Hair and fluff must be kept off the pleats of a robot vacuum's filter, and the owner must be able to lift the guard out for cleaning. The filter's frame is 46.6 mm wide and 50.5 mm high, with its pleats open toward the dust. Two rails in the bin stand 3 mm from that face and overlap its outer 4 mm on each side; ribs on the bin's lid do the same at the top. The bin narrows to 46.9 mm at its floor. All the air leaves the bin through a 26 mm round hole behind the filter, and the guard shouldn't throttle it more than that hole does. 200,000 a year.

The 26 mm outlet has 531 mm² of area, and the screen should offer more. It has 51 slots of 1.2 × 13.4 mm, in three rows of 17. Together they open 820 mm², half as much again, while 1.2 mm is still narrow enough to hold back fluff.

The outline matches the filter's frame, so both drop into the bin as one stack. The full depth of 3 mm fills the gap to the rails. Only a rim 1.6 mm wide has that depth; the slotted plate is 1.4 mm thick and stands 1.6 mm off the pleats, so air from each slot can spread over them.

A flat screen would give the owner nothing to lift it by: its slots are too narrow for a fingertip and its back lies on the filter. So a ledge at the middle of its top rim, 20 mm wide and 2 mm thick, stands out 4 mm toward the dust. With the lid off, a fingertip hooks under it. There it clears the rails and the lid's ribs by 9 mm on each side.

Slots moulded in ABS need no separate mesh and no frame to hold one. Bars 1.2 mm wide between the slots, tied by two cross bars, are stiff enough to be wiped or brushed clean. A plain two-plate mould forms it all, since the walls have 1° of draft. Without it, the 51 slots would grip their cores. The slots and the recess widen toward the filter, and the outline and the ledge narrow toward the dust. The slots keep their 1.2 mm at the dust's side, and the bars lose only 0.05 mm at their backs.

The part in CadQuery (millimetres):

```python
"""Filter screen. Keeps hair and fluff off the pleats. Its rim lies on the filter at z = 0, and its top is toward -y."""

import cadquery as cq

DRAFT = 1

FILTER_W = 46.6
FILTER_H = 50.5
SCREEN_T = 3

w, h = FILTER_W / 2, FILTER_H / 2

outline = cq.Sketch().rect(FILTER_W, FILTER_H).vertices().fillet(1)
screen = cq.Workplane("XY").placeSketch(outline).extrude(SCREEN_T, taper=DRAFT)

# a ledge for the fingertip that lifts the screen out
ledge = (
    cq.Workplane("XY")
    .center(0, 1.05 - h)
    .rect(20, 2.1)
    .extrude(SCREEN_T + 4, taper=DRAFT)
)

pocket = (
    cq.Workplane("XY")
    .rect(FILTER_W - 2 * 1.6, FILTER_H - 2 * 1.6)
    .extrude(SCREEN_T - 1.4, taper=DRAFT)
)

# they narrow to 1.2 x 13.4 at the dust's side
slots = (
    cq.Workplane("XY")
    .rarray(2.4, 15, 17, 3)
    .rect(1.3, 13.5)
    .extrude(SCREEN_T, taper=DRAFT)
)

result = screen.union(ledge).cut(pocket).cut(slots)
```
